The rotor of a stepper motor is built on this shaft. Zero is the motor's mounting face, z rearwards.

- Output end: 6.35 mm, +0/-0.013, from z = -20.6.
- Two bearings, 8 mm bore and 7 mm wide, pressed on, starting at z = 3.5 and 42.5.
- Two toothed steel cores, z = 12 to 25.2 and 27.3 to 40.5. Bores 10.000 to 10.045 mm, each with a tongue 2.48 mm wide whose tip is 4.25 mm from the axis. They are pressed on from opposite ends, and their tongues must line up.
- Between them a brittle ring magnet, 12 mm bore, 2 mm thick, glued to both cores. It must take no press force, and no flux should bypass the air gap.
- A fixed stop at z = 50.7, which the shaft may reach only after 0.2 to 0.3 mm of travel.

The finished rotor is ground true to the bearings. The tip carries 70 N across and 15 N along; torque is 1.1 N m. 100,000 a year.

Magnetic steel would lead flux from core to core past the air gap, so I choose stainless 303, which is nearly non-magnetic and turns freely. The 70 N stresses it most at the step behind the output end: 70 x 22.6 / 25.1 = 63 MPa, which is low for this steel.

A collar in the middle, 11.8 mm across and 2.1 mm long, stops both cores and centres the magnet. It leaves 0.05 mm of glue on each side, and the press force ends in the collar.

The core seats are knurled and their crests ground to 10.06 mm, so even the widest bore grips. A taper leads each core on, and its small end is the bearing's shoulder. One straight keyway, 2.50 mm wide, runs past both seats and lines up the tongues; its ends flare to catch them.

The journals are ground to 8.004 mm, with run-outs for the wheel. Centres of 60 degrees in both ends serve that grinding and the rotor's. The shaft ends at z = 50.45, 0.25 mm off the stop.

CAD program (build123d, mm):

```python
"""Shaft. Origin in the plane of the mounting face. Each core goes on from its own end, over a taper and up to the collar in the middle."""

from build123d import *

FRONT_L = 10
ROTOR_BORE_D = 10
KEY_W = 2.48
KEY_AT = 4.25
CORE_L = 13.2
MAGNET_BORE_D = 12
MAGNET_T = 2
GLUE_LINE = 0.05
COLLAR_D, COLLAR_L = MAGNET_BORE_D - 0.2, MAGNET_T + 2 * GLUE_LINE  # centres the magnet and stops both cores, so that no press force reaches the magnet
ROTOR_L = 2 * CORE_L + COLLAR_L
ROTOR_AT = FRONT_L + 2  # 0.7 clear of the front bearing's housing and 1.2 of the rear one's
COLLAR_AT = ROTOR_AT + CORE_L
BEARING_ID = 8
BEARING_W = 7
WAVE_H = 1.2
END_FLOAT = 0.25  # a push of over 39 N squeezes the wave washer behind the rear bearing by this much, from WAVE_H to 0.95, and sets the shaft's end on the fixed stop at SHIM_AT
FRONT_TAPER_L, REAR_TAPER_L = 1.5, 2  # from a bearing to its core
FRONT_SHOULDER = ROTOR_AT - FRONT_TAPER_L
REAR_BEARING_AT = ROTOR_AT + ROTOR_L + REAR_TAPER_L
SHIM_AT = REAR_BEARING_AT + BEARING_W + WAVE_H
SHAFT_D, SHAFT_OUT, SHAFT_CHAMFER = 6.35, 20.6, 0.4
JOURNAL_D = BEARING_ID + 0.004  # k5
CORE_SEAT_D = ROTOR_BORE_D + 0.06  # the knurl's crests are ground to this, with the journals
SHOULDER_D = ROTOR_BORE_D - 0.3  # where the taper that leads a core onto its seat begins
KEYWAY_W, KEYWAY_AT, KEYWAY_FLARE, KEYWAY_FLARE_L = KEY_W + 0.02, KEY_AT - 0.1, 0.3, 1  # one straight cut clocks both cores
STEP_AT = 2
SHAFT_END = SHIM_AT - END_FLOAT
UNDERCUT_W, UNDERCUT_DEPTH = 1, 0.2  # run-out for the grinding wheel
CENTRE_D, CENTRE_MOUTH_D, CENTRE_DEPTH = 1.6, 3.2, 3
LEAD_IN = 0.3


def both_sides(points):
    """An outline that is symmetric about the y axis, from its right half."""
    return [*points, *((-x, y) for x, y in reversed(points))]


def turned(points):
    """A half section (radius, z) to revolve about z."""
    with BuildSketch(Plane.XZ) as section:
        Polygon(*points, align=None)
    return section.sketch


def keyway_flank():
    """One flank of the keyway as (across, z), flared at both ends to catch the cores' tongues."""
    side, mouth = KEYWAY_W / 2, KEYWAY_W / 2 + KEYWAY_FLARE
    return [(mouth, FRONT_SHOULDER), (side, FRONT_SHOULDER + KEYWAY_FLARE_L), (side, REAR_BEARING_AT - KEYWAY_FLARE_L), (mouth, REAR_BEARING_AT)]


out, journal, neck, shoulder = SHAFT_D / 2, JOURNAL_D / 2, BEARING_ID / 2 - UNDERCUT_DEPTH, SHOULDER_D / 2
seat, waist, collar, collar_end = CORE_SEAT_D / 2, ROTOR_BORE_D / 2 - UNDERCUT_DEPTH, COLLAR_D / 2, COLLAR_AT + COLLAR_L
with BuildPart() as shaft:
    revolve(turned([
        (0, -SHAFT_OUT), (out - SHAFT_CHAMFER, -SHAFT_OUT), (out, SHAFT_CHAMFER - SHAFT_OUT), (out, STEP_AT), (journal, STEP_AT + journal - out),
        (journal, FRONT_SHOULDER - UNDERCUT_W), (neck, FRONT_SHOULDER - UNDERCUT_W), (neck, FRONT_SHOULDER), (shoulder, FRONT_SHOULDER), (seat, ROTOR_AT),
        (seat, COLLAR_AT - UNDERCUT_W), (waist, COLLAR_AT - UNDERCUT_W), (waist, COLLAR_AT), (collar, COLLAR_AT),
        (collar, collar_end - LEAD_IN), (collar - LEAD_IN, collar_end), (waist, collar_end), (waist, collar_end + UNDERCUT_W), (seat, collar_end + UNDERCUT_W),
        (seat, ROTOR_AT + ROTOR_L), (shoulder, REAR_BEARING_AT), (neck, REAR_BEARING_AT), (neck, REAR_BEARING_AT + UNDERCUT_W),
        (journal, REAR_BEARING_AT + UNDERCUT_W), (journal, SHAFT_END - SHAFT_CHAMFER), (journal - SHAFT_CHAMFER, SHAFT_END), (0, SHAFT_END)]), Axis.Z)
    with BuildSketch(Plane.XZ.offset(-KEYWAY_AT)):
        Polygon(*both_sides(keyway_flank()), align=None)
    extrude(amount=-collar, mode=Mode.SUBTRACT)
    with Locations(Plane.XY.offset(SHAFT_END), Plane((0, 0, -SHAFT_OUT), z_dir=(0, 0, -1))):
        CounterSinkHole(CENTRE_D / 2, CENTRE_MOUTH_D / 2, CENTRE_DEPTH, 60)

result = shaft.part
```
